Wet, cold hands must lock and free a boat's folding joint with this lever, at no more than 40 N, and it must stay shut by itself. It turns on a barrel nut 9.94 mm across and 20 mm long, into which an M6 rod is screwed so that it ends 3.5 mm past the barrel's axis, and it presses on a plastic pad round the rod, whose trough has a radius of 12 mm and lies 10.1 mm from that axis when shut. The shut lever lies along a frame tube whose side is 24 mm from the barrel's axis, it must pull the rod to 420 N and slacken it by at least 1 mm when opened, and 3,200 a year are needed for use in salt water.

An eccentric does both jobs. Its radius is 9 mm and its throw 1.2 mm. Opening by 100 degrees would take 1.3 mm off its reach, but also put it 1.2 mm off the trough's middle, where the flank gives 0.25 mm back. Of the 1.03 mm left, the first 0.11 mm only undoes the squeeze of the shut cam, so the rod would slacken by 0.92 mm and miss the 1 mm asked. The slot is therefore cut further round, so that the lever opens by 110 degrees. That takes 1.48 mm off the reach; less 0.23 mm for the flank and 0.11 mm for the squeeze, the rod slackens by 1.14 mm. The cam passes its highest point 6 degrees before it is shut, and the load then holds it there.

At a friction of 0.2, cam, barrel and throw together take about 1.8 N m. The blade reaches 72 mm from the barrel, and at 65 mm the hand needs some 28 N. The blade bows outward by up to 5.5 mm, which leaves 27 mm for fingers beside the tube.

Cam, curved blade and slot come out of one die in A380, which is then painted. The slot for the rod widens from 6.4 to 7.2 mm so that a slide can leave it, and its two ends are the lever's stops. Only the 10 mm bore and the cam's working face are machined. The cam is 20 mm wide, like the barrel, to spread its pressure on the pad, but the die's draft of 1.5 degrees takes 0.26 mm off its radius at either end, and left so it would bear mainly on the edges beside the slot. It is therefore cast 0.5 mm larger in radius, which leaves 0.24 mm to take off at the ends. Before painting, its face is machined parallel, to a radius of 9 mm, from one side of the blade round to the other.

The model, in build123d:

```python
"""Cam lever."""

import functools
import math
from build123d import *

CAM_R = 9
CAM_THROW = 1.2
CAM_PAST = 6
CAM_OPEN = 110
CAM_STOCK = 0.5  # cast on the cam's radius, for machining
LEVER_W = 20
BARREL_D = 10
LEVER_BLADE = [(0.5, -5.5, 8.5, 18), (1, -16, 7, 16), (3, -28, 5.8, 16.5), (5.5, -41, 4.8, 19.5), (5.5, -53, 4.2, 22), (3.5, -62, 3.8, 21), (1.3, -68, 3.4, 15.5), (-0.5, -72, 2.6, 6)]  # x, y, thickness, width


def polar(r, degrees):
    return r * math.cos(math.radians(degrees)), r * math.sin(math.radians(degrees))


def lever_slot():
    """Room for the rod, from shut to open. Its two ends are the lever's stops."""
    dx, dy = polar(1, 180 - CAM_OPEN)
    corner = (3 / dy - 3 * dx / dy, -3)
    with BuildPart() as slot:
        with BuildSketch():
            with BuildLine():
                Polyline((-14, -3), corner, (corner[0] + 18 * dx, -3 + 18 * dy), (-14, -3 + 18 * dy), close=True)
            make_face()
        extrude(amount=6, both=True)
        with BuildSketch(Plane.YZ):
            Polygon((-4, -3.15), (16, -3.85), (16, 3.85), (-4, 3.15), align=None)
        extrude(amount=20, both=True, mode=Mode.INTERSECT)
    return slot.part


@functools.cache
def make_cam_lever(bore=BARREL_D):
    with BuildPart() as lever:
        for x, y, thick, wide in LEVER_BLADE:
            with BuildSketch(Plane.XZ.offset(-y)):
                with Locations((x, 0)):
                    Ellipse(thick / 2, wide / 2)
        loft()
        middle = polar(CAM_THROW, 180 - CAM_PAST)
        with BuildSketch():  # eccentric as cast, which passes its highest point just before the lever is shut
            with Locations(middle):
                Circle(CAM_R + CAM_STOCK)
        extrude(amount=LEVER_W / 2, both=True, taper=1.5)
        with BuildSketch():  # its working face is machined parallel, all round but for the blade's root
            with Locations(middle):
                Circle(CAM_R + 2)
                Circle(CAM_R, mode=Mode.SUBTRACT)
            Rectangle(11, 20, align=(Align.CENTER, Align.MAX), mode=Mode.SUBTRACT)
        extrude(amount=LEVER_W, both=True, mode=Mode.SUBTRACT)
        add(lever_slot(), mode=Mode.SUBTRACT)
        if bore:
            Cylinder(bore / 2, 2 * LEVER_W, mode=Mode.SUBTRACT)
    return lever.part


result = make_cam_lever()
```
